In a pneumatic rotary table the stop lever's ground steel foot, 9.96 mm across, turns back and forth through 90 degrees and needs a radial support that survives the end stops. The support is pressed from the front into an aluminium seat of 14.99 mm (H6), 5 mm deep down to a 0.46 mm steel back-up ring, which it holds in place; the foot then enters from the same side and covers all but the last 0.1 mm, with a 0.3 mm chamfer at its tip. Each stroke ends in a radial blow of about 1,550 N, surface speed reaches 0.22 m/s, the unit runs at up to 60 °C with grease put in once, and 4,000 are made a year.

The load is a short blow at low speed. A ball bearing of this size would dent, while a plain bush spreads the force: 1,550 N over 9.96 x 4.3 mm is 36 MPa, which greased phosphor bronze bears.

The bore is 10 mm, for 0.04 mm of play before the press fit narrows it. The outside is 15.02 mm to h6, so the press fit lies between 0.008 and 0.030 mm. Bronze expands nearly as much as aluminium, so 40 K of warming costs only about 0.003 mm of it.

The leading end has a slim taper, 0.2 mm over 0.6, to start straight in the seat. The other end has a 0.3 mm chamfer in the bore to receive the foot. Bore and outside are turned in one chucking, which keeps them concentric.

The part in CadQuery (millimetres):

```python
"""Lever bush."""

import cadquery as cq

LEAD_IN = 0.3
EDGE = 0.2
SHAFT_BEARING = (6, 15, 5)  # bore, outside and width of a 696 ball bearing used elsewhere in the table; the bush takes the last two
BUSH_BORE = 10
BUSH_PRESS = 0.02

BUSH_OUTSIDE = [((SHAFT_BEARING[1] + BUSH_PRESS) / 2 - r, z) for r, z in ((EDGE, SHAFT_BEARING[2]), (0, SHAFT_BEARING[2] - EDGE), (0, 2 * LEAD_IN), (EDGE, 0))]
BUSH_INSIDE = [(BUSH_BORE / 2 + LEAD_IN, SHAFT_BEARING[2]), (BUSH_BORE / 2, SHAFT_BEARING[2] - LEAD_IN), (BUSH_BORE / 2, 0)]

bush = (
    cq.Workplane("XZ")
    .polyline(BUSH_OUTSIDE + BUSH_INSIDE[::-1])
    .close()
    .revolve(360, (0, 0, 0), (0, 1, 0))
)

result = bush
```
